Needed 20 times a year: the weather cover for one end wall of a painting robot. Heights are from the body's underside, x from the wall's middle toward the front panel, which is to the left seen from outside, in mm. The cover spans heights 143 to 732 on a flat steel plate, with M5 threads at x ±228, every 106 from height 165. The body is 540 deep, and the front panel's edge stops 34 short of the end face. A hoist 280 wide stands on the plate from x −102 to 178, above height 461. Two ventilator feet, 35 wide, stand at x −20 and 180, up to height 326. Cables leave by a grommet in a 36 hole at (208, 439); a stop button needs 22.5 at (−175, 535). The plate has an air window from x −5 to 165, heights 153 to 285, which must breathe but shed rain. A second window, behind the stop button, runs from x −210 to −140, heights 130 to 700, and must be covered.

The cover only sheds weather, so it is 2 mm aluminium 5052, powder-coated. A turret punch makes the holes, notches and louvres in one clamping, and two folds finish it.

Each side edge folds back 32 mm round the body's corner. That stiffens the sheet and leaves a 2 mm gap to the front panel. The hoist's notch is open at the top and the feet's notches at the bottom, with about 1 mm clear at each side, so the skin goes on round the hoist and needs no closed cut-outs.

Ten louvres, in two columns of five, fill the space between the feet in front of the air window. Each is 62 mm long, stands 5 mm proud and opens downward, so rain runs over it. Twelve 5.5 mm holes take the screws.

A straight lower edge would leave the lowest 13 mm of the stop button's window open to rain, for the window starts at height 130 and the sheet at 143. So the edge has a tongue from x −220 to −130, down to height 120, which laps the plate by 10 mm beside and below the window. The air window reaches 2.5 mm behind each foot, so the 1 mm slit on that side of the foot would let rain in too. Both slits are filled with neutral silicone once the ventilator is on, from inside the body through the window, for the ventilator's drum hides them from outside. The silicone has to be cut before the ventilator comes off, and laid anew afterwards.

CAD program (FreeCAD, mm):

```python
"""Right end skin, seen from outside: x runs against the brief's x, y is the height, and z points outward from the steel plate's face."""

import FreeCAD as App
import Part
from FreeCAD import Vector

DEPTH = 540
SKIN_T = 2
BAND_LOW, BAND_HIGH = 143, 732
CLEAR = {3: 3.4, 4: 4.5, 5: 5.5, 6: 6.6, 8: 9, 10: 11, 12: 13}
LOUVRE_L, LOUVRE_W, LOUVRE_H = 62, 14, 5
LOUVRE_RISE = 26.4
LOUVRE_Z = 172
RETURN = 32
END_LOUVRES_X, END_LOUVRE_ROWS = ((21, 134), (34, 121)), 5
END_SCREW_X = 228
END_SCREWS = [(side * END_SCREW_X, 165 + 106 * k) for side in (-1, 1) for k in range(6)]
GROMMET_AT, GROMMET_D, TIE_HOLE_AT, TIE_HOLE_D = (208, 439), 36, (137, 318), 6.5
STOP_AT, STOP_D = (-175, 535), 22.5
TONGUE_X, TONGUE_LOW = (-220, -130), 120  # laps the plate by 10 round the lower end of the stop button's window
HOIST_X, HOIST_Z = 38, 461
CASE_W = 280
FANS_X = (-20, 80)
FAN_Z = 180
FOOT_W = 35
FOOT_PITCH = 200


def rounded_block(half, top, r):
    """A block over the band's height, from the returns' edges up to top, with its two long top edges rounded."""
    low = SKIN_T - RETURN
    block = Part.makeBox(2 * half, BAND_HIGH - BAND_LOW, top - low, Vector(-half, BAND_LOW, low))
    edges = [e for e in block.Edges
             if abs(e.CenterOfMass.x) > half - 0.01 and e.CenterOfMass.z > top - 0.01]
    return block.makeFillet(r, edges)


def louvre(raised):
    """What a louvre adds to a sheet's face, or takes from under it."""
    x, y = LOUVRE_L / 2, LOUVRE_W / 2
    a, b = Vector(-x, -y, raised), Vector(x, -y, raised)
    c, d = Vector(x, y, raised), Vector(-x, y, raised)
    e = Vector(-x + LOUVRE_H, -y, raised + LOUVRE_H)
    f = Vector(x - LOUVRE_H, -y, raised + LOUVRE_H)
    sides = [(a, d, c, b), (a, b, f, e), (e, f, c, d), (a, e, d), (b, c, f)]
    faces = [Part.Face(Part.makePolygon([*side, side[0]])) for side in sides]
    return Part.makeSolid(Part.makeShell(faces))


def skin_notches(end):
    """Room for the hoist and the ventilator's feet: (x0, x1, z0, z1)."""
    feet = [FANS_X[end] + k * FOOT_PITCH / 2 for k in (-1, 1)]
    return [(HOIST_X - CASE_W / 2 - 1, HOIST_X + CASE_W / 2 + 1, HOIST_Z - 1, BAND_HIGH),
            *((x - FOOT_W / 2 - 1, x + FOOT_W / 2 + 1, BAND_LOW, FAN_Z + 148) for x in feet)]


def end_louvres(end):
    return [(x, LOUVRE_Z + row * LOUVRE_RISE) for x in END_LOUVRES_X[end] for row in range(END_LOUVRE_ROWS)]


def skin_holes(end):
    return [(END_SCREWS, CLEAR[5]), ([GROMMET_AT], GROMMET_D), ([STOP_AT], STOP_D) if end else ([TIE_HOLE_AT], TIE_HOLE_D)]


end = 1

way, hood, hollow = 1 - 2 * end, louvre(SKIN_T), louvre(0)
skin = rounded_block(DEPTH / 2, SKIN_T, 2 * SKIN_T).cut(rounded_block(DEPTH / 2 - SKIN_T, 0, SKIN_T))

tongue = Part.makeBox(TONGUE_X[1] - TONGUE_X[0], BAND_LOW - TONGUE_LOW, SKIN_T,
                      Vector(min(way * x for x in TONGUE_X), TONGUE_LOW, 0))
skin = skin.fuse(tongue).removeSplitter()

cuts = []
for x0, x1, z0, z1 in skin_notches(end):
    cuts.append(Part.makeBox(x1 - x0, z1 - z0, 4 * SKIN_T,
                             Vector(min(way * x0, way * x1), z0, -2 * SKIN_T)))
for places, d in skin_holes(end):
    for x, z in places:
        cuts.append(Part.makeCylinder(d / 2, 4 * SKIN_T, Vector(way * x, z, -2 * SKIN_T)))
skin = skin.cut(cuts)

louvres_at = [Vector(way * x, z, 0) for x, z in end_louvres(end)]
skin = skin.fuse([hood.translated(p) for p in louvres_at])
skin = skin.cut([hollow.translated(p) for p in louvres_at])

result = skin.removeSplitter()
Part.show(result)
```
